- Houses the circuit board that reads a welding robot's position sensors, out on the moving column.
- Datum: the milled shelf it stands on, midway between its two threads. The shelf has two M5 threads, 40 mm to each side along its length; its walls leave 144 mm of length and 31 mm toward the column.
- Board: 48 × 112 × 1.6 mm, parts on top, four 3.2 mm holes on 36 × 100 mm.
- Cables enter at both ends through grommets with a neck 20 mm across and 4.4 mm long.
- A flat lid closes the top over a foam gasket, 4 mm thick together when tightened, held by M4 × 10 screws.
- Spatter, dust and splashes (IP54), 55 °C, constant shaking.
- 1,000 needed a year.

A folded sheet box would need sealed corners and separate board supports. At 1,000 a year a gravity die pays for itself, so I cast the box in A356 with posts and studs in one piece.

It is 60 × 140 × 38 mm with a 4 mm floor and walls of about 4 mm. All sides draw in 1.5° from the rim downward, inside and out, so both halves of the die pull cleanly. Four studs lift the board to 11 mm, clear of the two M5 heads on the floor. The lid's M4 threads sit in solid corner posts at 48 × 128 mm, outside the board, so none of them opens into the room.

The 20 mm cable holes lie 24 mm up in the end walls, above the board. All holes are drilled and tapped in one jig, and the box is powder-coated.

CAD program (CadQuery, mm):

```python
"""Resolver box."""

import math
import cadquery as cq

PITCH = {3: 0.5, 4: 0.7}
CLEARANCE = {5: 5.5}


def corners(u, v):
    return [(u, v), (-u, v), (-u, -v), (u, -v)]


DRAFT = 1.5
RDC_SIZE = (60, 140, 38)
RDC_WALL = 4
RDC_FLOOR = 4
RDC_LID = 2
GASKET_SQUEEZED = 2
RDC_POST_AT, RDC_POST = corners(24, 64), 5.5  # the lid's screws, and the metal round them
RDC_STUD_AT, RDC_STUD_D, BOARD_Z = corners(18, 50), 8, 11
RDC_ENTRY_Z, RDC_ENTRY_D = 24, 20
BOARD_T = 1.6
RDC_SCREWS_AT = [(0, 40), (0, -40)]


def spun(profile):
    """A solid of revolution from radii and heights."""
    return cq.Workplane("XZ").polyline(profile).close().revolve(360, (0, 0), (0, 1))


def placed(body, at, z=0):
    """Copies of a body at points on one level."""
    solid = body.translate((0, 0, z)).val()
    return cq.Workplane("XY").pushPoints(at).eachpoint(lambda loc: solid.moved(loc), True)


def outline(points, inset, r):
    """A closed outline with its sides moved in and its corners rounded."""
    moved = [(x - math.copysign(inset, x), y - math.copysign(inset, y)) for x, y in points]
    return cq.Sketch().polygon(moved + moved[:1]).vertices().fillet(r)


def drafted(points, depth, r):
    """A prism that narrows downwards from the rim, which is the parting."""
    bottom = outline(points, depth * math.tan(math.radians(DRAFT)), r)
    rim = outline(points, 0, r)
    return (
        cq.Workplane("XY", origin=(0, 0, RDC_SIZE[2] - depth))
        .placeSketch(bottom, rim.moved(cq.Location((0, 0, depth))))
        .loft(ruled=True)
    )


def tapped(size, depth):
    """The room of a tapped hole, with its drilled core and point below the thread."""
    lead = PITCH[size]
    core = round(size - lead + 0.001, 1) / 2
    drilled = depth + 2 * lead
    return spun([(0, 0), (size / 2, 0), (size / 2, -depth), (core, -depth), (core, -drilled), (0, -drilled - 0.6 * core)])


def resolver_box_mouth():
    """The opening between the walls and the four corner posts."""
    (x, y), (u, v) = (size / 2 - RDC_WALL for size in RDC_SIZE[:2]), (at - RDC_POST for at in RDC_POST_AT[0])
    half = [(x, -v), (x, v), (u, v), (u, y), (-u, y), (-u, v)]
    return half + [(-a, -b) for a, b in half]


width, length, height = RDC_SIZE

# casting
stud = spun([(0, 2), (RDC_STUD_D / 2 + 0.3, 2), (RDC_STUD_D / 2, BOARD_Z), (0, BOARD_Z)])
box = (
    drafted(corners(width / 2, length / 2), height, 6)
    .cut(drafted(resolver_box_mouth(), height - RDC_FLOOR, 2))
    .union(placed(stud, RDC_STUD_AT))
)

# screw holes
mounting = cq.Workplane("XY").pushPoints(RDC_SCREWS_AT).circle(CLEARANCE[5] / 2).extrude(RDC_FLOOR)
board = tapped(3, 6 - BOARD_T + 2 * PITCH[3])
lid = tapped(4, 10 - (GASKET_SQUEEZED + RDC_LID) + 2 * PITCH[4])
box = (
    box.cut(mounting)
    .cut(placed(board, RDC_STUD_AT, BOARD_Z))
    .cut(placed(lid, RDC_POST_AT, height))
)

# cable entries through both end walls
entries = cq.Workplane("XZ", origin=(0, 0, RDC_ENTRY_Z)).circle(RDC_ENTRY_D / 2).extrude(length / 2 + 1, both=True)

result = box.cut(entries)
```
